Behind the crankcase of a model engine, a small gear motor drives the crankshaft through two spur gears of module 1, with 17 and 27 teeth. This piece holds the motor and supports the free end of the crank gear.

Datum: the motor's axis, x toward the engine, x = 0 at 2 in front of the gearbox's face.

- Motor: M1.6 × 3 screws at y = ±4.5, z = 0; head 3.2 across and 1.3 high. They may enter the gearbox by 1.5 at most. The shaft has a collar 4 across and 0.8 long.
- Gears: x = 2.5 to 7.5; the pinion's hub starts at x = 1.6. The crank gear's axis is at z = 22.1. Its PA6 hub, 10.4 across, reaches back to x = −2.5 and needs a bearing.
- Crankcase: two bosses of 5.1, ending at x = 5.5, at y = ±16.5, z = 9.1, for 2.2 × 6.5 tapping screws.

The stalled motor gives 77 N mm. It runs dry; 30,000 a year.

Gears mesh well only if their centres stay put, so one plate holds both: the motor on its rear face and an eye for the crank gear's hub 22.1 above. Any error between two separate pieces would go straight into the mesh.

The piece is moulded in acetal, because the eye is a dry bearing and acetal runs well against PA6. The eye is 10.7 across, for 0.3 of play, and 3.5 long. It ends 1 short of the gear.

The plate is 2 thick. The motor's screws sit 0.2 deep in it and so enter the gearbox by 1.2, inside the 1.5 allowed. A stall puts 77 / 9 = 8.6 N on each of them.

Two feet reach forward to the crankcase. Each ends in a socket 1.5 deep that fits its boss with 0.1 to 0.2 of play and sets the position; the screw only clamps. The screw heads sit in wells that open to the rear. Everything lies along one pull.

CAD program (CadQuery, mm):

```python
"""Motor mount. Same origin as the brief, but z here is its x, toward the engine, and x and y are its y and z. The motor's face screws to z = -WALL; an eye above it carries the crank gear's hub, so one piece holds both gears in mesh"""

import math
import cadquery as cq

WALL = 2
DRAFT = 0.6
PLAY = 0.3
SLIP = 0.1
LIP = 1.5
CLEAR = 2.7
BOSS = 5.2
WELL = 5.4

CRANK_Z = 94
MODULE = 1
PINION_TEETH = 17
GEAR_TEETH = 27
MOUNT_X = -126.5
REAR_SEAT = -121
MOTOR_Z = CRANK_Z - MODULE * (PINION_TEETH + GEAR_TEETH) / 2 - 0.1
MOTOR_SCREWS = [(-4.5, 0), (4.5, 0)]
MOTOR_SEAT = -0.2
GEAR_HUB = 10.4
MOUNT_SCREWS = [(-16.5, 81), (16.5, 81)]


def narrowing(height, angle=DRAFT):
    """What a drafted wall loses in radius over the height."""
    return height * math.tan(math.radians(angle))


def turned(profile):
    """The (radius, z) profile revolved about the z axis."""
    return cq.Workplane("XZ").polyline(profile).close().revolve(360, (0, 0), (0, 1))


def both_sides(half):
    return [*half, *[(-y, z) for y, z in half[::-1]]]


feet = [(y, z - MOTOR_Z) for y, z in MOUNT_SCREWS]
eye, seat = (0, CRANK_Z - MOTOR_Z), REAR_SEAT - MOUNT_X

mount = (
    cq.Workplane("XY", origin=(0, 0, -WALL))
    .polyline(both_sides([(9, -7), (feet[1][0] + 5, feet[1][1] - 3), (feet[1][0] + 5, feet[1][1] + 5), (4, eye[1] + 8.5)]))
    .close()
    .extrude(WALL)
    .edges("|Z")
    .fillet(3)
)

# a sunk seat for a screw: it opens at -WALL, and its floor bears on a boss at seat
floor = seat - WALL
mouth = WELL / 2 + narrowing(seat + WALL)
# sockets on the crankcase's bosses set the gears' centres
socket = (BOSS + SLIP) / 2
foot = turned([
    (0, -WALL),
    (mouth + 1.5, -WALL),
    (WELL / 2 + 1.5, seat),
    ((BOSS + 3) / 2, seat),
    ((BOSS + 3) / 2 - narrowing(LIP), seat + LIP),
    (0, seat + LIP),
])
bore = turned([
    (0, -WALL),
    (mouth, -WALL),
    (WELL / 2 + narrowing(WALL), floor),
    (CLEAR / 2, floor),
    (CLEAR / 2, seat),
    (socket - narrowing(LIP, 2), seat),
    (socket, seat + LIP),
    (0, seat + LIP),
])
for y, z in feet:
    mount = mount.union(foot.translate((y, z, 0))).cut(bore.translate((y, z, 0)))

hub = cq.Workplane("XY").center(*eye).circle((GEAR_HUB + PLAY) / 2 + WALL).extrude(LIP, taper=DRAFT)
mount = (
    mount.union(hub)
    .copyWorkplane(cq.Workplane("XY", origin=(0, 0, LIP)))
    .pushPoints([eye])
    .hole(GEAR_HUB + PLAY)
    .copyWorkplane(cq.Workplane("XY"))
    .pushPoints([(0, 0)])
    .hole(4.2)
    .copyWorkplane(cq.Workplane("XY"))
    .pushPoints(MOTOR_SCREWS)
    .cboreHole(1.8, 3.6, -MOTOR_SEAT)
)

result = mount
```
